- Joins a robot's shoulder to its next roll joint.
- Datum: shoulder axis = y, arm's centre line = z; the roll joint lies toward −z.
- Shoulder drum: 80 across, on the +y side of y −18.5. The arm swings ±130° past it.
- Shoulder output: 73 pilot, end face at y −28. On a 46 circle it has twelve M3 threads, from 15° in 30° steps, and 3 mm dowels at 90° (+z) and 240°. Its centre is hollow, 31 across.
- Roll joint: seam at z −154, rim 68.6, body 63 across, then 60, 69 long in all. At z −148 it has M2.5 threads every 60° and 3 mm pin holes at −15, 75 and −135° from +x toward +y.
- Nine wires, 10.5 × 1.3 side by side, pass inside from joint to joint. Their 19 × 12 × 3.4 plug needs access under a 68.6 round cover with four M2.5 screws on a 60 circle.
- Sideways bending: 60 Nm often, 107 Nm peak. Splashes; 1,500 a year.

The output faces sideways and the roll joint sits on the centre line. So the arm starts as an 80 mm disc beside the drum, narrows to a neck, and sweeps into a 69 mm tube.

The wires leave the disc through a tunnel 16 wide and 4.5 high, 32 to 36.5 off the centre line. The tube's 63 seat opens only to 31.5, so a cutter running along the tube can't reach the tunnel. I cast the arm in A356 with a sand core, heat treat it to T6, machine both ends and paint it.

Disc and neck stay solid round pocket and tunnel, because they take the sideways bending. I estimate 48 MPa in the neck and 70 in the disc at 60 Nm. The alloy endures 60 to 90, so a fatigue test must confirm it.

The disc's floor is 3.5 thick under the twelve screws, with two dowel holes. The cover sits in a 1.4 deep seat. Screw and pin holes at the tube lie in a groove for a sealing band.

The part in CadQuery (millimetres):

```python
"""Upper arm."""

import math
import cadquery as cq

PRESS = 0.02
SEAL_CORNER = 1.4
STAND_OFF = 0.1
PITCH = {2.5: 0.45}
CLEARANCE = {2.5: 2.9, 3: 3.4}
SUNK_HEAD, SINK = 2.24, 0.1  # ISO 10642: head over shank, and how far it lies under the surface
DRILL_POINT = 0.3
DOWEL = 3
GAP, RIM = 0.3, 1  # half the running gap at a seam, and the bare rim on each side of it
MOUTH = GAP + RIM
GROOVE = 0.3
SLEEVE = 3  # a link's seat runs this far past its band
CLEAR = 1.5  # a link is bored this far past the widest parts of its module, so that they lie near no cored wall
COLLAR_SCREWS = 6


class COLLAR_PIN:
    """Pull dowels, tight in the module and a slip fit in the link: they carry a collar's load, and fit in one position only."""

    d = 3
    angles = (15, 135, 285)


WEB = 1.5  # the motor housing's front wall
PLATE = 2.5
PLATE_SPIGOT = 1
PLATE_SCREW = 2.5
SPOT_FACE = 0.5
CAP_SEAT = 1.4
CAP_SCREW = 2.5
CAP_THREAD = 6.4
CAP_ANGLES = (45, 135, 225, 315)
POST = 6.5


class LARGE:
    """The pitch joint's size, with the levels of its output end."""

    d, seat, recess = 80, 73, 31
    flange, floor = 9.5, 3.5
    link_screw, link_screws, link_circle = 3, 12, 46
    cap, cap_circle = 69, 60

    spot_face = cap_circle - POST - 0.5
    link_start = 90 + 180 / link_screws
    link_dowels = (90, 270 - 360 / link_screws)
    floor_z = flange + floor


class MEDIUM:
    """The roll joint's size, with the levels of its stack from the seam back."""

    d, seat, wall = 69, 63, 3.5
    lip, band, collar_screw = 1.5, 6.5, (2.5, 8)
    seal, bearing = (30, 40, 4), (25, 47, 9)
    cup, stator = (43, 15), (31, 50, 20)

    collar = MOUTH + lip + band
    screw_z = collar - band / 2
    bearing_z = -GAP - seal[2]
    cup_z = bearing_z - bearing[2]
    motor_z = cup_z - cup[1] - 0.5
    front_z = motor_z - WEB
    stator_z = front_z - 0.5
    end_z = stator_z - stator[2] - 0.4 - PLATE_SPIGOT
    plate_z = end_z - PLATE
    bore_depth = CLEAR + PLATE_SCREW - plate_z


BACK_DRAFT = 0.02
TUNNEL, TUNNEL_CORNER = 16, 1.5  # for the harness, through a disc link's neck


class UPPER_ARM:
    """A disc about Y, open toward +Y, on a neck that runs down -Z to a round foot. seam: the y of the pitch joint's seam; length: to the roll joint's seam.
    rows: (distance down from the axis, y of the back, y of the neck's front, the neck's half width, radius of the back's edge). flare: from where to where a disc's tunnel widens."""

    drum, foot = LARGE, MEDIUM
    seam, length = -18.5, 154
    crown, blend, notch = 0, 21, 44
    flare = (50, 78)
    rows = [(-40, -40, -26, 8, 5), (0, -40, -26, 19, 5), (22, -40, -24, 24, 5), (35, -40, -22, 24, 6), (44, -40, -21, 24, 10), (52, -39.5, -14, 24.5, 15),
            (58, -39, -2, 26, 20), (64, -38.5, 15, 28.5, 25), (72, -38, 27, 31, 29), (86, -36.5, 33, 33.5, 33), (112, -34.5, 34.5, 34.5, 34.5), (154, -34.5, 34.5, 34.5, 34.5)]

    mouth = seam - (MOUTH + STAND_OFF)
    face = seam - rows[0][1]


def turned(corners):
    """The solid turned about Z from (diameter, z) corners."""
    points = [(d / 2, z) for d, z in corners]
    return cq.Workplane("XZ").polyline(points).close().revolve(360, (0, 0, 0), (0, 1, 0)).val()


def tap_drill(thread, depth):
    """Diameter and depth of the hole under a thread."""
    return thread - PITCH[thread], depth + 1.6 * PITCH[thread]


def tapped(thread, depth):
    """A blind tapped hole, down from z = 0."""
    core, deep = tap_drill(thread, depth)
    return turned([(0, 0), (thread, 0), (thread, -depth), (core, -depth), (core, -deep), (0, -deep - DRILL_POINT * core)])


def countersunk(thread, depth, over=0.0):
    """A clearance hole for a countersunk screw, down from z = 0; its cone goes on up by over."""
    top, hole = SUNK_HEAD * thread + 2 * SINK, CLEARANCE[thread]
    return turned([(0, over), (top + 2 * over, over), (hole, (hole - top) / 2), (hole, -depth), (0, -depth)])


def spaced(count, start=0):
    return [start + 360 * k / count for k in range(count)]


def on_circle(d, angles):
    """Points on a bolt circle."""
    return [(d / 2 * math.cos(math.radians(a)), d / 2 * math.sin(math.radians(a))) for a in angles]


def radial(d, z, angles):
    """Places round a cylinder, looking outward."""
    return [cq.Location((0, 0, 0), (0, 0, 1), a) * cq.Location((d / 2, 0, z), (0, 1, 0), 90) for a in angles]


def last_below(values, at):
    """The index of the last of the rising values that is not above at."""
    return sum(value <= at for value in values) - 1


def between(rows, at):
    """The row at that distance, on curves that pass through the given rows and never overshoot them."""
    at = min(max(at, rows[0][0]), rows[-1][0] - 1e-9)
    k = last_below([row[0] for row in rows], at)
    rate = lambda n, i: (rows[n + 1][i] - rows[n][i]) / (rows[n + 1][0] - rows[n][0]) if 0 <= n < len(rows) - 1 else 0
    mean = lambda p, q: 2 * p * q / (p + q) if p * q > 0 else 0
    h = rows[k + 1][0] - rows[k][0]
    t = (at - rows[k][0]) / h
    return [(1 + 2 * t) * (1 - t) ** 2 * rows[k][i] + t * t * (3 - 2 * t) * rows[k + 1][i]
            + h * t * (1 - t) * ((1 - t) * mean(rate(k - 1, i), rate(k, i)) - t * mean(rate(k, i), rate(k + 1, i))) for i in range(1, len(rows[0]))]


def outside(link, x, y, z):
    """How far a point lies outside the link: drum and neck with a fillet between them, cut off by the crowned back with its round edge."""
    back, front, half, edge = between(link.rows, -z)
    r, centre = link.drum.d / 2, back + edge
    drum = math.hypot(x, z) - r
    neck = (math.hypot(x / half, max(y - centre, 0) / (front - centre)) - 1) * half + max(z + r / 4, 0)
    fillet = link.blend * math.tanh(max(link.mouth - y, 1e-6) / link.blend * 3)
    side = min(drum, neck) - max(fillet - abs(drum - neck), 0) ** 3 / (6 * fillet ** 2) + edge
    crown = (link.crown * (x / r) ** 2 + BACK_DRAFT * (math.hypot(x, 2) - 2)) * max(1 - (2 * edge / link.foot.d) ** 2, 0)
    behind = centre + crown - y
    return math.hypot(max(side, 0), max(behind, 0)) + min(max(side, behind), 0) - edge


def section(link, station, points, wall=0.0):
    """Points round the link, or round its hollow. From the mouth (station 0) the sections fan about the notch under the drum, then go down to the foot (station 2)."""
    def inside(p):
        here = outside(link, *p)
        if not wall or here > 0:
            return here < 0
        slope = [outside(link, *(c + 0.01 * (i == k) for i, c in enumerate(p))) - here for k in range(3)]
        ways = [(slope[0] + lean * p[0], slope[1], slope[2] + lean * p[2]) for lean in (0, 1e-4, 3e-4, 8e-4)]
        return all(outside(link, *(c + wall * rise / math.hypot(*way, 1e-9) for c, rise in zip(p, way))) < 0 for way in ways)

    def reach(du, dv):
        near, step = 0, 4 / math.hypot(du, dv)
        while inside(place(middle + (near + step) * du, (near + step) * dv)):
            near += step
        for _ in range(12):
            step /= 2
            near += step * inside(place(middle + (near + step) * du, (near + step) * dv))
        return near

    mouth, notch = link.mouth - wall, link.notch - wall / 2
    turn = math.pi / 2 * (station if station < 0.8 else 1 - max(1.2 - station, 0) ** 2 / 0.8)
    z = -notch - (link.length - link.foot.collar - notch) * (station - 1 if station > 1.2 else max(station - 0.8, 0) ** 2 / 0.8)
    place = lambda u, v: (v, mouth - u * math.sin(turn), z + u * math.cos(turn))
    within = [u for u in range(0 if station < 1.2 else -80, 130, 2) if inside(place(u, 0))]
    middle = (within[0] + within[-1]) / 2
    middle += (reach(1, 0) - reach(-1, 0)) / 2
    long, wide = reach(1, 0), reach(0, 1)
    ways = [(long * math.cos(a), wide * math.sin(a)) for a in (math.pi * k / points for k in range(points + 1))]
    side = [cq.Vector(place(middle + (t := reach(du, dv)) * du, t * dv)) for du, dv in ways]
    return side + [cq.Vector(-p.x, p.y, p.z) for p in side[-2:0:-1]]


def stations(link, count, samples=400):
    """Where the sections lie: closer together where the link curves, and at its ends."""
    outline = [section(link, 2 * k / samples, 1) for k in range(samples + 1)]
    ways = [[q - p for p, q in zip(a, b)] for a, b in zip(outline, outline[1:])]
    steps = [max(p.Length + 0.15 * math.degrees(p.getAngle(q)) for p, q in zip(a, b)) for a, b in zip(ways, ways[1:] + ways[-1:])]
    for _ in range(12):
        steps = [(a + b + c) / 3 for a, b, c in zip(steps[:1] + steps, steps, steps[1:] + steps[-1:])]
    run = [0]
    for step in steps:
        run.append(run[-1] + step)
    marks = []
    for k in (0, 0.1, 0.4, *range(1, count), count - 0.4, count - 0.1, count):
        s = run[-1] * k / count
        i = min(last_below(run, s), samples - 1)
        marks.append(2 * (i + (s - run[i]) / steps[i]) / samples)
    return marks


def lofted(outlines):
    """The solid through the sections, each of two splines that meet at the link's sides."""
    n, wires = len(outlines[0]), []
    for points in outlines:
        halves = [[points[(first + k) % n] for k in range(-1, n // 2 + 2)] for first in (n // 4, 3 * n // 4)]
        wires.append(cq.Wire.assembleEdges([
            cq.Edge.makeSpline(p[1:-1], tangents=[(p[2] - p[0]) * 0.499, (p[-1] - p[-3]) * 0.501], parameters=list(range(n // 2 + 1)), scale=False)
            for p in halves]))
    return cq.Solid.makeLoft(wires)


def skin(link):
    return lofted([section(link, station, 32) for station in stations(link, 60)])


def room(link):
    """The hollow: the skin's sections, one wall further in, and on past both ends."""
    mouth, *rest, foot = [section(link, station, 24, link.foot.wall) for station in stations(link, 44)]
    return lofted([[p + cq.Vector(0, 0.2, 0) for p in mouth], *rest, [p - cq.Vector(0, 0, 0.2) for p in foot]])


def collar_section(s):
    """A link's end, from its seam inward: lip, groove for the band, and the seat that takes the module."""
    floor = s.d - 2 * GROOVE
    return [(s.d, MOUTH), (s.d, MOUTH + s.lip), (floor, MOUTH + s.lip), (floor, s.collar + SLEEVE), (s.seat, s.collar + SLEEVE),
            (s.seat, MOUTH + SEAL_CORNER), (s.seat + 2 * SEAL_CORNER, MOUTH)]


def disc_room(link):
    """A disc link's hollow. Disc and neck are solid round a tunnel for the harness, which flares into the tube."""
    floor, wide, (start, end) = link.seam - link.drum.floor_z - SPOT_FACE, link.foot.d, link.flare
    sketches = [
        cq.Sketch().rect(across, front + wide).vertices().fillet(TUNNEL_CORNER).moved(cq.Location((0, (front - wide) / 2, -z)))
        for z, across, front in ((0, TUNNEL, floor), (start, TUNNEL, floor), (end, wide, wide / 2), (link.length + 1, wide, wide / 2))
    ]
    return cq.Workplane("XY").placeSketch(*sketches).loft(ruled=True).intersect(cq.Workplane(obj=room(link)))


def make_disc_link(link):
    """The upper arm: the disc is screwed to a pitch joint's output, and the tube holds a roll module."""
    s, tube = link.drum, link.foot
    top, seat = s.floor_z, link.face - CAP_SEAT
    at_foot = cq.Workplane("XY", origin=(0, 0, -link.length))
    at_mouth = cq.Workplane("XZ", origin=(0, link.seam, 0))

    part = cq.Workplane(obj=skin(link)).cut(disc_room(link))

    # the tube's end
    part = part.union(cq.Workplane(obj=turned(collar_section(tube)).moved(at_foot.plane.location)))
    part = part.cut(at_foot.workplane(offset=MOUTH + 2).circle(tube.seat / 2).extrude(tube.bore_depth - MOUTH - 2))
    groove = tube.d - 2 * GROOVE
    screw = countersunk(tube.collar_screw[0], 4, over=2 * GROOVE)
    part = part.cut(  # under the band
        at_foot.pushPoints(radial(groove, tube.screw_z, spaced(COLLAR_SCREWS)))
        .eachpoint(lambda loc: screw.moved(loc), True)
    )
    pin_d = COLLAR_PIN.d + PRESS
    pin = turned([(0, 0), (pin_d, 0), (pin_d, -4), (0, -4)])
    part = part.cut(  # under the band
        at_foot.pushPoints(radial(groove, tube.screw_z, [-a for a in COLLAR_PIN.angles]))
        .eachpoint(lambda loc: pin.moved(loc), True)
    )

    # the disc
    pocket = turned([(0, MOUTH), (s.seat + 2 * SEAL_CORNER, MOUTH), (s.seat, MOUTH + SEAL_CORNER), (s.seat, s.flange), (s.recess, s.flange), (s.recess, top),
                     (s.spot_face, top), (s.spot_face, seat), (s.cap, seat), (s.cap, link.face + 2), (0, link.face + 2)])
    part = part.cut(cq.Workplane(obj=pocket.moved(at_mouth.plane.location)))
    cap_hole = tapped(CAP_SCREW, CAP_THREAD)
    part = part.cut(
        at_mouth.workplane(offset=seat).pushPoints(on_circle(s.cap_circle, CAP_ANGLES))
        .eachpoint(lambda loc: cap_hole.moved(loc), True)
    )
    part = part.cut(
        at_mouth.workplane(offset=top).pushPoints(on_circle(s.link_circle, spaced(s.link_screws, s.link_start)))
        .circle(CLEARANCE[s.link_screw] / 2).extrude(-(s.floor + 0.5))
    )
    part = part.cut(
        at_mouth.workplane(offset=top).pushPoints(on_circle(s.link_circle, s.link_dowels))
        .circle((DOWEL + PRESS) / 2).extrude(-(s.floor + 0.5))
    )
    return part


result = make_disc_link(UPPER_ARM)
```
